- Insulates the field coils of a small twelve-pole exciter stator from its iron, in the space between two neighbouring poles.
- Iron, with radii from the machine's axis: poles every 30°, 25 mm wide, 55 mm long along the axis. The yoke's inner radius is 131 mm. Pole shoes are 38 mm wide, and their undersides lie 101 mm from the axis.
- Coils: 280 turns of 0.95 mm wire on each pole, 12.5 mm thick a side, ending 126.3 mm from the axis. A needle winds them through the gap between neighbouring shoes, which must stay open.
- Moulded saddles, 25 mm wide and 7 mm deep, sit on both ends of each pole. The insulation must lap their sides.
- Voltage to the iron: about 115 V.
- Class H, 180 °C; varnished after winding.
- 14,400 a year.

Wire lies against shoe, pole and possibly yoke, so one sheet lines all of them: under one shoe, up its pole, across to the next pole and back down. There is no joint in the corners, and twelve pieces cover all 24 pole flanks.

Aramid paper of 0.3 mm suits 180 °C and takes varnish. It is die-cut and folded hot with four bends.

The liner is 63 mm long, so it stands 4 mm past the iron at each end. Those cuffs lap the saddles' sides and leave no bare steel where the wire turns the corner.

The lips also run 4 mm past the shoes' edges, which lengthens the path from the outer turns to the steel. Facing lips still leave 7.8 mm for the winding needle.

Across the yoke the paper runs straight instead of following the curve. It stands up to 1.8 mm off the iron there, which costs nothing because the coils end short of it.

The part in FreeCAD (millimetres):

```python
"""Exciter pole liner. Lines shoes, flanks and yoke between two poles, and stands out past the iron all round."""

from math import sin, sqrt, tan
import FreeCAD as App
import Part
from FreeCAD import Vector

LINER_T = 0.3
EXCITER_L = 55
EXCITER_POLES, EXCITER_YOKE_R, EXCITER_POLE_W, EXCITER_SHOE_W, EXCITER_SHOE_R = 12, 131, 25, 38, 101
EXCITER_CUFF = 4


def outline(corners):
    """A face through corners (x, y) or (x, y, radius)."""
    spots, stops, arcs = [Vector(c[0], c[1], 0) for c in corners], [], []
    for k, (corner, spot) in enumerate(zip(corners, spots)):
        if len(corner) == 2:
            stops.append((spot, spot))
            arcs.append(None)
            continue
        back, on = (spots[k - 1] - spot).normalize(), (spots[(k + 1) % len(spots)] - spot).normalize()
        half, r = back.getAngle(on) / 2, corner[2]
        stops.append((spot + back * (r / tan(half)), spot + on * (r / tan(half))))
        middle = spot + (back + on).normalize() * (r / sin(half) - r)
        arcs.append(Part.Arc(stops[-1][0], middle, stops[-1][1]).toShape())
    edges = []
    for k, stop in enumerate(stops):
        edges.append(Part.LineSegment(stops[k - 1][1], stop[0]).toShape())
        if arcs[k]:
            edges.append(arcs[k])
    return Part.Face(Part.Wire(edges))


def folded(line, t, radii):
    """The section of a sheet that lies on the left of a line, with these inner bend radii."""
    spots = [Vector(x, y, 0) for x, y in line]
    ways = [(b - a).normalize() for a, b in zip(spots, spots[1:])]
    lefts = [Vector(-w.y, w.x, 0) for w in ways]
    this, other = [line[0]], [tuple(spots[0] + lefts[0] * t)[:2]]
    for k, r in enumerate(radii):
        turns_left = ways[k].cross(ways[k + 1]).z > 0
        across = spots[k + 1] + (lefts[k] + lefts[k + 1]) * (t / (1 + lefts[k].dot(lefts[k + 1])))
        this.append((*line[k + 1], r + t if turns_left else r))
        other.append((across.x, across.y, r if turns_left else r + t))
    return outline([*this, line[-1], tuple(spots[-1] + lefts[-1] * t)[:2], *other[::-1]])


def across_slot(half):
    """A line that is symmetric about the middle of a slot, from its first half."""
    return [*half, *((r, -w) for r, w in half[::-1])]


EXCITER_WALL = [(EXCITER_SHOE_R, EXCITER_SHOE_W / 2 + EXCITER_CUFF), (EXCITER_SHOE_R, EXCITER_POLE_W / 2), (sqrt(EXCITER_YOKE_R ** 2 - EXCITER_POLE_W ** 2 / 4), EXCITER_POLE_W / 2)]
to_slot = App.Rotation(Vector(0, 0, 1), -180 / EXCITER_POLES)
EXCITER_LINER_LINE = across_slot([tuple(to_slot.multVec(Vector(x, y, 0)))[:2] for x, y in EXCITER_WALL])

half_length = EXCITER_L / 2 + EXCITER_CUFF
section = folded(EXCITER_LINER_LINE, LINER_T, [LINER_T] * 4)

result = section.translated(Vector(0, 0, -half_length)).extrude(Vector(0, 0, 2 * half_length))
Part.show(result)
```
